Middle bearing of the aileron in a drone's right wing.
- Datum: the aileron's hinge axis, midway along the aileron.
- The aileron is two separate lengths on one 4 mm rod, with a 6 mm gap between them. The rod turns ±20° in this part.
- A 14 mm spar tube passes 57 mm ahead of the axis and 0.7 mm above it in the wing's plane, at 2.2° to the rod.
- The wing skins end 5 mm ahead of the axis, where they are 13 mm apart inside. 80 mm ahead of it they are about 28 mm apart.
- Foam is poured round the part later and holds it for good.
- Air load on this bearing: about 7 N at 25 m/s.
- 24 a year.

The load is small; the difficulty is the shape. The part must fit two curved skins, a spar at a slight angle and a rod, all at once. Sintered PA12 follows them directly, and nylon is a fair plain bearing for a slow metal rod.

The rib is a plate 4 mm thick, which leaves 1 mm to the aileron on either side. It runs from 82 mm ahead of the hinge to 2 mm short of the skins' edge, so it rests on the spar and not on the foam alone. Top and bottom follow the skins with 0.15 mm for glue. The spar's hole is 14.2 mm, for a bonded fit.

Behind the skins a lug tapers to 5 mm radius round the rod, so it stays within the wing's thickness. Its 4.3 mm bore lets the rod turn freely, also when the wing bends a little.

CAD program (CadQuery, mm):

```python
"""Right hinge rib, drawn where it lies in the wing: X runs along the span from the aircraft's middle (left is +X), Y aft, Z up.

The datum, on the hinge axis midway along the aileron, is at (-1382.7, 168.9, 3.3)."""

import math
import cadquery as cq

SLIDE = 0.3
GLUE = 0.2
WING_TIP = 1995
WING_LE, WING_TE, TIP_SWEEP, TE_SWEEP, DROOP = -98, 277, 256, 2.2, 3.4
SKIN = 0.5
SKIN_GLUE = 0.15
INNER = SKIN + SKIN_GLUE
WING_UPPER = (0.045, 0.1)
WING_LOWER = (0.035, 0.075)
WEDGE, WEDGE_ANGLE, BLUNT = 67, 6.3, 0.5  # the straight rear of every section
OUTER_SPAR = dict(y=112, z=4, d=14, wall=1, start=860, end=1672)
AILERON_X = 1110
VANE = 272
VANE_CHORD = 55
VANE_GAP = 6
HINGE_RUN = 2 * VANE + VANE_GAP
ROD_D = 4
COVE = 5


def cos(a):
    return math.cos(math.radians(a))


def tan(a):
    return math.tan(math.radians(a))


def spaced(a, b, count):
    return [a + (b - a) * k / (count - 1) for k in range(count)]


def wing_edges(x):
    return WING_LE + TIP_SWEEP * (x / WING_TIP) ** 5, WING_TE - x * tan(TE_SWEEP)


def wing_surface(x, side, wall=0):
    """The upper (side 1) or lower surface of the wing at x: the poles (y, z) of its curved front, and a function for the points of its straight rear."""
    nose_y, tail_y = wing_edges(x)
    fullness = WING_UPPER if side > 0 else WING_LOWER
    angle = WEDGE_ANGLE + side * DROOP
    chord = tail_y - nose_y
    front = chord - WEDGE

    def rear(y):
        return y, side * (BLUNT + (tail_y - y) * tan(angle) - wall / cos(angle))

    poles = [
        (nose_y + wall, 0),
        (nose_y + wall, side * (fullness[0] * chord - 1.5 * wall)),
        (nose_y + 0.22 * front, side * (fullness[1] * chord - 0.7 * wall)),
        rear(nose_y + 0.55 * front),
        rear(nose_y + front),
    ]
    return poles, rear


def aerofoil(x, wall, end):
    """A whole section, cut off square at y = end."""
    (upper, above), (lower, below) = wing_surface(x, 1, wall), wing_surface(x, -1, wall)
    return (
        cq.Workplane("YZ", origin=(x, 0, 0))
        .bezier(upper)
        .lineTo(*above(end))
        .lineTo(*below(end))
        .lineTo(*lower[-1])
        .bezier(lower[::-1])
        .wire()
        .val()
    )


def wing_body(start, end, wall=0, short=0):
    sections = [aerofoil(x, wall, wing_edges(x)[1] - short) for x in spaced(start, end, 2 + int((end - start) / 50))]
    return cq.Workplane(obj=cq.Solid.makeLoft(sections))


# in the wing; hinge frames have X along the hinge and Y aft
TRAILING = cq.Location((AILERON_X, wing_edges(AILERON_X)[1], 0), (0, 0, 1), -TE_SWEEP)
AILERON = TRAILING * cq.Location((0, 0, 0), (1, 0, 0), -DROOP) * cq.Location((0, -VANE_CHORD, 0))


def on_aileron(body):
    """A body drawn in the aileron's hinge frame, placed in the wing."""
    return cq.Workplane(obj=body.val().moved(AILERON))


def wing_tube(size, play=GLUE):
    return (
        cq.Workplane("YZ", origin=(size["start"], size["y"], size["z"]))
        .circle((size["d"] + play) / 2)
        .extrude(size["end"] - size["start"])
    )


HINGE_BOX = ((VANE + 1, VANE + VANE_GAP - 1), -82)


def hinge_bore(start, end):
    return cq.Workplane("YZ", origin=(start, 0, 0)).circle((ROD_D + SLIDE) / 2).extrude(end - start)


def hinge_lug():
    """The middle bearing of a control surface, between its two vanes."""
    y, root, tip = -12, 6, 5
    c = (root - tip) / -y  # the direction in which both discs touch the straight sides
    s = math.sqrt(1 - c**2)
    return (
        cq.Workplane("YZ", origin=(VANE + 1, 0, 0))
        .moveTo(tip * c, -tip * s)
        .threePointArc((tip, 0), (tip * c, tip * s))
        .lineTo(y + root * c, root * s)
        .threePointArc((y - root, 0), (y + root * c, -root * s))
        .close()
        .extrude(VANE_GAP - 2)
    )


def make_left_hinge_rib():
    x, (sides, front) = AILERON_X + VANE, HINGE_BOX
    back = -COVE - 2
    slab = cq.Workplane("XY", origin=(sides[0], front, -50)).box(sides[1] - sides[0], back - front, 100, centered=False)
    return (
        on_aileron(slab)
        .intersect(wing_body(x - 26, x + 26, INNER, 22))
        .union(on_aileron(hinge_lug()))
        .cut(wing_tube(OUTER_SPAR))
        .cut(on_aileron(hinge_bore(0, HINGE_RUN)))
    )


part = make_left_hinge_rib()

result = part.mirror("YZ")
```
